Four motor and encoder leads leave a robot's elbow through a round opening. A cover has to close the opening and hold the rubber grommet that seals the leads.

- Opening: 50 mm, in a flat machined boss 82 mm across.
- Threads in the boss: four M4 on a 66 mm circle, at 45° to the vertical.
- A flat gasket, 80 mm across, lies between boss and cover, and is squeezed from 1.2 to 1 mm.
- The grommet snaps into a 28 mm hole in a 2 mm wall, central to the opening.
- Outside the casting: grinding dust, splashes, weld spatter; IP54.
- 400 covers a year.

The grommet's groove asks for a 2 mm wall, so the cover is plain 2 mm sheet and needs no machined step. Mild steel withstands spatter better than plastic would, and paint keeps rust off.

The disc is 80 mm across. It covers the whole gasket and stays 1 mm inside the boss's edge. The 28 mm hole leaves a rim that reaches 11 mm inward over the 50 mm opening, and this carries the grommet. Four 4.5 mm holes on the 66 mm circle have 4.75 mm of sheet outside them.

Laser cutting makes the outline and all five holes in one pass with no tool to pay for. Tumbling then rounds the edges, so that the hole does not cut the grommet.

The part in FreeCAD (millimetres):

```python
"""Outlet plate."""

import math
import FreeCAD as App
import Part
from FreeCAD import Vector

CLEARANCE = {3: 3.4, 4: 4.5, 5: 5.5, 6: 6.6, 8: 9, 10: 11, 12: 13.5, 14: 15.5, 16: 17.5}  # ISO 273
GASKET = 1


def polar(radius, angle, about=(0, 0)):
    return about[0] + radius * math.cos(math.radians(angle)), about[1] + radius * math.sin(math.radians(angle))


def ring(diameter, count, first=0):
    return [polar(diameter / 2, first + 360 * k / count) for k in range(count)]


SHEET = 2
OUTLET_D = 80
GROMMET = (8.5, 28, 34)
OUTLET_SCREWS = (4, ring(66, 4, 45))  # size and places

start = GASKET
thick = SHEET
size, places = OUTLET_SCREWS

outline = Part.makeCylinder(OUTLET_D / 2, thick, Vector(0, 0, start))
openings = [Part.makeCylinder(GROMMET[1] / 2, thick, Vector(0, 0, start))]
holes = [Part.makeCylinder(CLEARANCE[size] / 2, thick, Vector(x, y, start)) for x, y in places]

piece = outline.cut(openings + holes)

result = piece
Part.show(result)
```
